Each wheel of a six-wheeled robot has its own stub axle, driven by chains inside the hull. Distances run outboard from the robot's middle plane.

- Sprockets, 25 mm bore: 77 to 121 mm, with an 8 mm key 40 mm long.
- Double-row bearing, 25 mm bore: 121 to 141.6 mm; then a loose spacer.
- Ball bearing, 25 mm bore: 168 to 180 mm.
- Lip seal for a 30 mm shaft: 182 to 189 mm.
- Wheel hub, 25 mm bore: 192 to 236 mm, with an 8 mm key 32 mm long.
- Peak torque 130 Nm, with chain pulls of 2,300 N at 83.6 mm and 3,570 N at 105.6 mm, in one direction.
- The wheel carries up to 1,300 N at 225 mm.
- Sprockets and wheel must come off for repair.

Wet and dirty outside. 150 a year.

The chains bend this axle hardest, in the middle of the double-row bearing: 2,300 × 47.7 + 3,570 × 25.7 makes 201 Nm. On 25 mm that is 131 MPa, and about 150 MPa even with the full torque added. C45 yields at twice that or more.

I turn it from bar in two holdings. A 30 mm collar runs from 180 to 192 mm. It is the seal's track, with a lead-in chamfer for the lip, and a stop for both sides: the ball bearing rests on its inner face and the wheel on its outer one.

The bearing seats are 25.01 mm for a light press, the hub and sprocket seats 24.98 mm to slip. The inner end lies 0.5 mm inside the sprockets, so a washer on its M8 thread clamps the whole row up to the collar. Outside, the M16 thread begins 2 mm within the hub, so the nut clamps the wheel. Both keyways are 4 mm deep, and the inner one ends 3.5 mm short of the bearing.

CAD program (CadQuery, mm):

```python
"""Axle. z runs outboard from the robot's middle plane. Bearing seats k5, hub seats g6."""

import cadquery as cq

PITCH = {3: 0.5, 4: 0.7, 5: 0.8, 6: 1, 8: 1.25, 10: 1.5, 12: 1.75, 16: 2}
HUB_Y = (192, 236)
INNER_SPROCKET_Y = 77
AXLE_D, AXLE_COLLAR_D, AXLE_Y = 25, 30, (INNER_SPROCKET_Y + 0.5, 264)
KEY_W, KEY_H, KEY_L, KEY_DEPTH, KEY_Y, SPROCKET_KEY_L = 8, 7, 32, 4, 214, 40
BEARING_W = 12
BEARING_Y = (121, 168)


def turned(*steps):
    """Half the section of a round piece, from (diameter, z)."""
    return cq.Workplane("XZ").polyline([(d / 2, z) for d, z in steps]).close()


def tapped(at, thread, depth):
    """A blind thread, drilled three pitches deeper."""
    plane = cq.Workplane("XY", origin=at)
    drill = plane.circle((thread - PITCH[thread]) / 2).extrude(depth + 3 * PITCH[thread])
    return plane.circle(thread / 2).extrude(depth).union(drill)


slip, seat, collar, step = AXLE_D - 0.02, AXLE_D + 0.01, BEARING_Y[1] + BEARING_W, HUB_Y[1] - 2
axle = turned(
    (0, AXLE_Y[0]), (slip - 2, AXLE_Y[0]), (slip, AXLE_Y[0] + 1), (slip, BEARING_Y[0] - 1), (seat, BEARING_Y[0]), (seat, collar), (AXLE_COLLAR_D - 1.4, collar),
    (AXLE_COLLAR_D, collar + 1.5), (AXLE_COLLAR_D, HUB_Y[0]), (slip, HUB_Y[0]), (slip, step - 1), (slip - 2, step),
    (16, step), (16, AXLE_Y[1] - 1.5), (13, AXLE_Y[1]), (0, AXLE_Y[1]),
).revolve(360, (0, 0, 0), (0, 1, 0))

key_plane = cq.Workplane("YZ").workplane(offset=AXLE_D / 2 - KEY_DEPTH)
hub_key = key_plane.center(0, KEY_Y).slot2D(KEY_L, KEY_W, 90).extrude(KEY_H)
sprocket_key = key_plane.center(0, AXLE_Y[0]).slot2D(2 * SPROCKET_KEY_L, KEY_W, 90).extrude(KEY_H)

result = axle.cut(hub_key).cut(sprocket_key).cut(tapped((0, 0, AXLE_Y[0]), 8, 20))
```
